This is the body of a hand-held cutter for 90 to 160 mm plastic pipe. The fitter swings the tool by it. Datum: midway between the rollers; x along the slide, y toward the latch.

- Two rollers, 24 diameter, 23.3 long, on 5 mm dowels 35 long at (0, ±48.5). The upper one has a 1 mm washer at each end.
- A slide, 18 wide, from y = -15.5 to 6.5, with a tab 9 wide up to y = 10. Its 44 mm wheel travels from x = 82.5 to 190.
- Under the slide, an 11.5 mm spring at y = -13.6, hooked to an upright 3 mm pin at x = 273.5.
- A latch 9 wide on a 4 mm pin at (250.5, 12). Its beak rests at y = 15, x = 230 to 231.5; its 4 mm spring stands at (262.5, 13.5).
- A 4 mm stop pin at (227, 10), carrying a buffer 9 wide that reaches up to y = 11.3.
- The knob stops at x = 278.5.
- A 3 mm spring pin, 8 long, sits across the spine at (12, -114.5).
- 1.5 kN passes between rollers and latch pin.
- Outdoor use; 8,000 a year.

The thrust line runs well clear of the metal that has to go round a 160 mm pipe, so the frame is a deep C in bending. I die-cast it in aluminium A380. The cheeks and housing are 36 mm wide; the spine behind them is 9 mm, with a 4 mm web in its panel and a finger window.

On a 90 mm pipe each roller carries 1.43 kN. At the upper dowel the seats are about 3.8 mm long: 714 N / (5 × 3.8) = 38 MPa.

A cast guide would taper, so a push broach sizes it to 18.16 by 22.2 mm over 59.5 mm and drops out into the jaw. Side reliefs leave two rails in each wall, which cuts the broach's work. The corings in the top corners overlap the guide, so no thin fin is left. All cross holes are drilled in one jig to keep the axes parallel. Powder coat protects the outside.

The model, in FreeCAD:

```python
"""Frame."""

import math
import FreeCAD as App
import Part
from FreeCAD import Vector

FRAME_W, SPINE_W, WEB_W = 36, 9, 4
DRAFT, CORE_DRAFT, CHANNEL_DRAFT, GUIDE_DRAFT, PANEL_DRAFT = 1.5, 1.7, 0.7, 0.8, 20
EDGE_R, CORE_R, PANEL_R, WINDOW_EDGE_R = 2.5, 1.5, 1.5, 4.5
COVE_W, COVE_WEB, COVE_R, COVE_FLARE, COVE_END = 2.2, 4, 1.2, 40, (228, 22)  # the spine's blend is sunk, so that its root casts sound
HOUSING_END, HOUSING_TOP, HOUSING_BOTTOM, SPINE_BOTTOM = 278.5, 21, -22, -135.5
BEVEL_H, BEVEL_W = 5.5, 3.5
KEEL_Y, KEEL_END = -25.5, 277  # the spine runs on under the housing and takes the anchor pin
BODY = [(-20, 64, 5), (-49.5, 11.5, 120), (-22.5, -83.5, 51), (19, -95, 89), (123, -95, 95),
        (190.5, HOUSING_BOTTOM, 65), (HOUSING_END, HOUSING_BOTTOM, 4), (HOUSING_END, HOUSING_TOP, 5), (219, HOUSING_TOP, 7),
        (117, -89, 80), (37, -84.5, 84), (3, -39.5, 29), (-17.5, -20.5, 50), (-15.5, 22, 48), (16, 56.5, 8.5)]
SPINE = [(-5, 60, 8), (-31, 51.5, 15), (-51.5, 15.5, 110), (-55, -73, 110), (29.5, SPINE_BOTTOM, 112), (102, SPINE_BOTTOM, 165),
         (185, -107, 122), (239, -32.5, 45), (255, KEEL_Y, 15), (KEEL_END, KEEL_Y, 3), (KEEL_END, 12, 8), (213, 12, 8),
         (118, -90.5, 80), (5, -86, 60), (-30, -8, 70)]
PANEL = [(-4, -102, 2), (9, -109.5, 3), (19, -107, 6), (21, -118, 4), (50, -128.5, 85), (105, -126.5, 140), (145, -113, 5),
         (141, -88, 11), (101, -103, 70)]
WINDOW_AT, WINDOW_TILT = (181, -69), 46
WINDOW_L, WINDOW_END_W, WINDOW_MID_W, WINDOW_END_R, WINDOW_SIDE_R = 76, 17, 33, 9, 135
CORE_TOP = 90  # where the side cores begin
CHANNEL_W, CHANNEL_FLOOR = 24, -87  # between the cheeks at the heel roller
CHANNEL = [(-33, CORE_TOP, 0), (-31.5, -42, 60), (-18, -79, 40), (12, CHANNEL_FLOOR, 55), (75, CHANNEL_FLOOR, 0), (75, CORE_TOP, 0)]  # its back
BACK_WALL_TOP, SPINE_TOP = 35.5, 45  # both end blunt
MOUTH_W, MOUTH_FRONT, MOUTH_LIP, MOUTH_FLOOR, GUIDE_FRONT = 26.5, 165, -30.5, -20, 219
MOUTH = [(MOUTH_FRONT, MOUTH_LIP, 0), (183.5, MOUTH_LIP, 5), (200.5, MOUTH_FLOOR, 55), (GUIDE_FRONT - 0.5, MOUTH_FLOOR, 0),
         (GUIDE_FRONT + 1.5, CORE_TOP, 0), (MOUTH_FRONT, CORE_TOP, 0)]
SIDE_PLAY, FLOOR_PLAY, ROOF_PLAY = 0.16, 0.03, 0.17  # of the bare slide: its milled sides keep the wheel in one plane, and have room for their paint
TAB_GROOVE_W, TAB_GROOVE_TOP = 10.5, 11.5
SPRING_WAY_W, SPRING_WAY_FLOOR, SPRING_WAY_R = 12.4, -19.8, 5
RELIEF_W, LOWER_RELIEF, UPPER_RELIEF = 26, (-13, -2), (2, 5.5)  # they leave two rails in each side wall
CORING_W, CORING_Z, CORING_TOP, CORING_FRONT = 4.4, 11.1, 16.5, 223  # lightens the housing's top corners, and overlaps the guide so that the broach leaves no fin
LATCH_SLOT_FRONT, LATCH_SLOT_STEP, LATCH_SLOT_END, LATCH_SLOT_W, LATCH_FLOOR = 229.5, 256.5, 273.5, 9.4, 16  # its inside
LEDGE_BACK, LEDGE_Y = 231.5, 15  # stops the latch at full mesh, so that it does not bear down on the screw
SEAT_X, SEAT_Y, SEAT_D = 263, 13.5, 5.2  # of the latch spring, with room for the tail's swing
ROLLER_Y = 48.5
ROLLER_PIN_D = 5
LATCH_AT, LATCH_PIN_D = (250.5, 12), 4
STOP_AT, STOP_PIN_D = (227, 10), 4
SPINE_PIN_AT = (12, -114.5)
SMALL_PIN_D = 3
ANCHOR_X, ANCHOR_L = 273.5, 16  # just inside the housing's open end, with room to lift the spring's hook over it
DOWEL_GRIP = 0.02
SLIDE_W = 18
SLIDE_TOP = 6.5
SLIDE_BOTTOM = -15.5
GUIDE_W, GUIDE_H = SLIDE_W + SIDE_PLAY, SLIDE_TOP - SLIDE_BOTTOM + FLOOR_PLAY + ROOF_PLAY
GUIDE_Y = SLIDE_BOTTOM - FLOOR_PLAY + GUIDE_H / 2
FRAME_HOLES = [*(((0, y), ROLLER_PIN_D - DOWEL_GRIP, FRAME_W) for y in (ROLLER_Y, -ROLLER_Y)), (LATCH_AT, LATCH_PIN_D, FRAME_W),
               (STOP_AT, STOP_PIN_D, FRAME_W), (SPINE_PIN_AT, SMALL_PIN_D, SPINE_W)]  # place, diameter, length


def tan(degrees):
    return math.tan(math.radians(degrees))


def face_z(face):
    return face.CenterOfMass.z


def inner_wires(face):
    return [w for w in face.Wires if not w.isSame(face.OuterWire)]


def outline(corners, grow=0, z=0):
    """A closed wire through counterclockwise corners (x, y, radius), moved outward by `grow`."""
    points = [Vector(x, y, z) for x, y, _ in corners]
    bends = []
    for i, (_, _, r) in enumerate(corners):
        p = points[i]
        if r == 0:
            bends.append([p])
            continue
        back = (points[i - 1] - p).normalize()
        ahead = (points[(i + 1) % len(points)] - p).normalize()
        inward = (back + ahead).normalize()
        half = back.getAngle(ahead) / 2
        setback = r / math.tan(half)
        centre = p + inward * (r / math.sin(half))
        convex = ahead.cross(back).z > 0
        scale = (r + (grow if convex else -grow)) / r
        arc = (p + back * setback, centre - inward * r, p + ahead * setback)
        bends.append([centre + (q - centre) * scale for q in arc])
    edges = []
    for i, bend in enumerate(bends):
        if len(bend) == 3:
            edges.append(Part.Arc(*bend).toShape())
        edges.append(Part.makeLine(bend[-1], bends[(i + 1) % len(bends)][0]))
    return Part.Wire(edges)


def slab(corners, height, angle, edge=0, grow=0, level=0):
    """A drafted extrusion along z, with its top edge rounded."""
    base = outline(corners, grow, level)
    top = outline(corners, grow - height * tan(angle), level + height)
    part = Part.makeLoft([base, top], True, True)
    if edge:
        part = part.makeFillet(edge, max(part.Faces, key=face_z).Edges)
    return part


def bar(points, start, length):
    """An extrusion along x of the polygon through these points (y, z)."""
    corners = [Vector(start, y, z) for y, z in points]
    return Part.Face(Part.makePolygon(corners + corners[:1])).extrude(Vector(length, 0, 0))


def cored(corners, width, level, angle=CORE_DRAFT, radius=CORE_R):
    """A hollow of this outline, cored from above: `width` wide at the height `level`."""
    reach = CORE_TOP + 10
    low, high = (width / 2 + (y - level) * tan(angle) for y in (-reach, reach))
    wedge = bar([(-reach, -low), (reach, -high), (reach, high), (-reach, low)], -300, 600)
    core = Part.Face(outline(corners, z=-FRAME_W)).extrude(Vector(0, 0, 2 * FRAME_W)).common(wedge)
    sides = min(core.Faces, key=face_z), max(core.Faces, key=face_z)
    return core.makeFillet(radius, sides[0].Edges + sides[1].Edges)


def channel_core():
    crown = [(-45, CORE_TOP, 0), (-45, BACK_WALL_TOP, 0), (0, BACK_WALL_TOP, 0), (0, CORE_TOP, 0)]
    top, root = SPINE_W / 2, SPINE_W / 2 + 20 * tan(DRAFT)
    spine = bar([(SPINE_TOP - 20, -root), (SPINE_TOP, -top), (SPINE_TOP, top), (SPINE_TOP - 20, root)], -50, 100)
    return (
        cored(crown, CHANNEL_W, -ROLLER_Y, CHANNEL_DRAFT)
        .cut(spine)
        .fuse(cored(CHANNEL, CHANNEL_W, -ROLLER_Y, CHANNEL_DRAFT))
    )


def mouth_core():
    return cored(MOUTH, MOUTH_W, MOUTH_LIP)


def guide_core():
    """Grooves and reliefs along the guide, cored from the rear: front, bottom, top, middle, width and corner radius of each."""
    grooves = [(GUIDE_FRONT - 1, GUIDE_Y, TAB_GROOVE_TOP, 0, TAB_GROOVE_W, CORE_R), (GUIDE_FRONT - 1, SPRING_WAY_FLOOR, GUIDE_Y, 0, SPRING_WAY_W, SPRING_WAY_R),
               (GUIDE_FRONT - 1, *LOWER_RELIEF, 0, RELIEF_W, CORE_R), (CORING_FRONT, *UPPER_RELIEF, 0, RELIEF_W, CORE_R),
               *((CORING_FRONT, UPPER_RELIEF[0], CORING_TOP, z, CORING_W, CORE_R) for z in (CORING_Z, -CORING_Z))]
    core = None
    for front, low, high, z, width, radius in grooves:
        left, right = z - width / 2, z + width / 2
        section = [(low, left, radius), (high, left, radius), (high, right, radius), (low, right, radius)]  # y, z, radius
        groove = slab(section, HOUSING_END + 4 - front, -GUIDE_DRAFT)
        groove.Placement = App.Placement(Vector(front, 0, 0), App.Rotation(Vector(1, 1, 1), 120))  # turns x, y, z to y, z, x
        core = groove if core is None else core.fuse(groove)
    return core


def latch_core():
    lean, top = tan(CORE_DRAFT), HOUSING_TOP + 5
    slot = [(LEDGE_BACK + 10 * lean, SLIDE_TOP, 0), (LATCH_SLOT_STEP, SLIDE_TOP, 0), (LATCH_SLOT_STEP + 10 * lean, LATCH_FLOOR, 0),
            (LATCH_SLOT_END, LATCH_FLOOR, 0), (LATCH_SLOT_END + 10 * lean, top, 0), (LATCH_SLOT_FRONT - 10 * lean, top, 0),
            (LATCH_SLOT_FRONT, LEDGE_Y, 0), (LEDGE_BACK, LEDGE_Y, 0)]
    seat = Part.makeCone(SEAT_D / 2, SEAT_D / 2 + 0.2, 5, Vector(SEAT_X, SEAT_Y, 0), Vector(0, 1, 0))
    return cored(slot, LATCH_SLOT_W, TAB_GROOVE_TOP, radius=0.5).fuse(seat)


def window():
    x, end, mid = WINDOW_L / 2, WINDOW_END_W / 2, WINDOW_MID_W / 2
    half = [(x, end, WINDOW_END_R), (0, mid, WINDOW_SIDE_R), (-x, end, WINDOW_END_R)]
    opening = slab(half + [(-u, -v, r) for u, v, r in half], SPINE_W, -2 * DRAFT)
    opening.Placement = App.Placement(Vector(*WINDOW_AT, 0), App.Rotation(Vector(0, 0, 1), WINDOW_TILT))
    return opening


def frame_shape():
    """The frame's outside, drafted both ways from its middle plane."""
    body = slab(BODY, FRAME_W / 2, DRAFT, EDGE_R)

    web = COVE_WEB / 2
    cove = slab(BODY, SPINE_W / 2, -COVE_FLARE, grow=COVE_W, level=web).cut(body)
    cove = cove.makeFillet(COVE_R, min(cove.Faces, key=face_z).Edges)
    for turn, end in zip((-90, 0), COVE_END):  # it runs out on a slope of 1 in 6
        slope = bar([(-200, web - 1), (end - 6, web - 1), (end + 6 * SPINE_W, web + SPINE_W), (-200, web + SPINE_W)], -300, 600)
        slope.rotate(Vector(0, 0, 0), Vector(0, 0, 1), turn)
        cove = cove.common(slope)

    frame = slab(SPINE, SPINE_W / 2, DRAFT, EDGE_R).cut(slab(PANEL, SPINE_W / 2, -PANEL_DRAFT, level=WEB_W / 2))
    floor = next(f for f in frame.Faces if abs(face_z(f) - WEB_W / 2) < 1e-6).Edges
    rim = inner_wires(max(frame.Faces, key=face_z))[0].Edges
    frame = frame.makeFillet(PANEL_R, floor + rim)

    frame = frame.cut(window())
    rim = max(inner_wires(max(frame.Faces, key=face_z)), key=lambda w: w.CenterOfMass.x).Edges
    frame = frame.makeFillet(WINDOW_EDGE_R, rim)

    y, z = HOUSING_TOP, FRAME_W / 2
    bevel = bar([(y - 2 * BEVEL_H, z + BEVEL_W), (y + BEVEL_H, z - 2 * BEVEL_W), (y + BEVEL_H, z + BEVEL_W)], MOUTH_FRONT, HOUSING_END)
    half = frame.cut(cove).fuse(body).cut(bevel)
    return half.fuse(half.mirror(Vector(0, 0, 0), Vector(0, 0, 1)))


frame = frame_shape()
for core in (channel_core(), mouth_core(), latch_core(), guide_core()):
    frame = frame.cut(core)
frame = frame.cut(
    Part.makeBox(HOUSING_END, GUIDE_H, GUIDE_W, Vector(GUIDE_FRONT - 1, GUIDE_Y - GUIDE_H / 2, -GUIDE_W / 2))
)
for place, d, length in FRAME_HOLES:
    frame = frame.cut(Part.makeCylinder(d / 2, 2 * length, Vector(*place, -length)))
frame = frame.cut(
    Part.makeCylinder(SMALL_PIN_D / 2, 2 * ANCHOR_L, Vector(ANCHOR_X, KEEL_Y - ANCHOR_L, 0), Vector(0, 1, 0))
)

result = frame.removeSplitter()
Part.show(result)
```
